When a scored sheet leaves the cutting deck, flat belts carry it. Each belt, 40 wide and 3 thick with a fabric back, slides on a support that four small air cylinders lift by 5. That raises the belt from 1 below the felt to 4 above it.

From the support's middle, the piston rods stand at ±410 and ±1230, with M4 threads in their ends. The support should carry the belt over about 3100. The belt's pulleys stand 3210 apart, evenly about the support's middle, and their tops are level with the lowered support. It moves in a gap 50 wide between deck boards. Between the belt's underside and the cylinders' flanges there is 14 mm of height.

The heaviest sheet puts up to 2.1 kN on one belt, spread over 2800, and must not touch the felt. Oil and fine glass dust are present. 180 a year.

The support has to be slippery, shallow, and stiff enough to keep the glass off the felt between cylinders 820 apart.

- A bright S235 flat bar, 45 x 12 and 3090 long, is sawn to length and polished on the belt's side. Paint would wear off under the fabric.
- The width gives 2.5 beside the belt on each side and leaves 2.5 to each deck board.
- The load is 2100 / 2800 = 0.75 N/mm. Even as a simple span of 820, a bar with 45 x 12³ / 12 = 6480 mm⁴ sags by 3.2 mm, less than the 4 available. At 10 mm thick the same sum gives 5.6. In truth the bar runs unbroken over four rods, which roughly halves the sag: about 1.7 at 12 mm thick and 3.0 at 10. So 10 would still clear the felt, but with only 1 to spare; 12 leaves over 2.
- 12 mm also leaves 2 above the cylinder flanges.
- Four countersunk M4 holes meet the piston rods, so no screw head stands in the belt's way.
- The pulleys are 60 beyond the bar's ends, so the lifted belt bends by about 5° over each end. A square sawn edge would fray the fabric there, so the upper edge of both ends is rounded to a radius of 3 and polished with the top.

The part in FreeCAD (millimetres):

```python
"""Belt bed."""

import FreeCAD as App
import Part
from FreeCAD import Vector


def span(ends):
    return ends[1] - ends[0]


def row(count, pitch, centre=0):
    return [centre + pitch * (k - (count - 1) / 2) for k in range(count)]


def grid(xs, ys, z=0):
    return [Vector(x, y, z) for x in xs for y in ys]


CLEAR = {3: 3.4, 4: 4.5, 5: 5.5, 6: 6.6, 8: 9, 10: 11, 12: 13.5, 16: 17.5, 20: 21}
COUNTERSINK = {3: 6.72, 4: 8.96}  # ISO 10642
DECK_THREAD = 4  # M4, as in the piston rods
JOIST_XS = (130, 3320)
BELT_JOIST_XS = (JOIST_XS[0], 3220)
BELT_BED = (45, 12)
BED_EDGE = 3  # the lifted belt bends over the ends
LIFT_XS = row(4, 820)


def countersunk(shape, points, thread=DECK_THREAD):
    down = Vector(0, 0, -1)
    sink = COUNTERSINK[thread] / 2
    for p in points:
        shape = shape.cut(Part.makeCylinder(CLEAR[thread] / 2, p.z, p, down))
        # 90 degree head: as deep as its radius
        shape = shape.cut(Part.makeCone(sink, 0, sink, p, down))
    return shape


def bar(section, length):
    """Solid bar along X, its underside on z = 0."""
    width, height = section
    return Part.makeBox(length, width, height, Vector(-length / 2, -width / 2, 0))


section = BELT_BED
length = span(BELT_JOIST_XS)
screws = LIFT_XS
y = 0
thread = DECK_THREAD

strip = bar(section, length)
strip = countersunk(strip, grid(screws, [y], section[1]), thread)
end_edges = [
    e
    for e in strip.Edges
    if abs(abs(e.CenterOfMass.x) - length / 2) < 1e-4
    and abs(e.CenterOfMass.z - section[1]) < 1e-4
]
strip = strip.makeFillet(BED_EDGE, end_edges)

result = strip
Part.show(result)
```
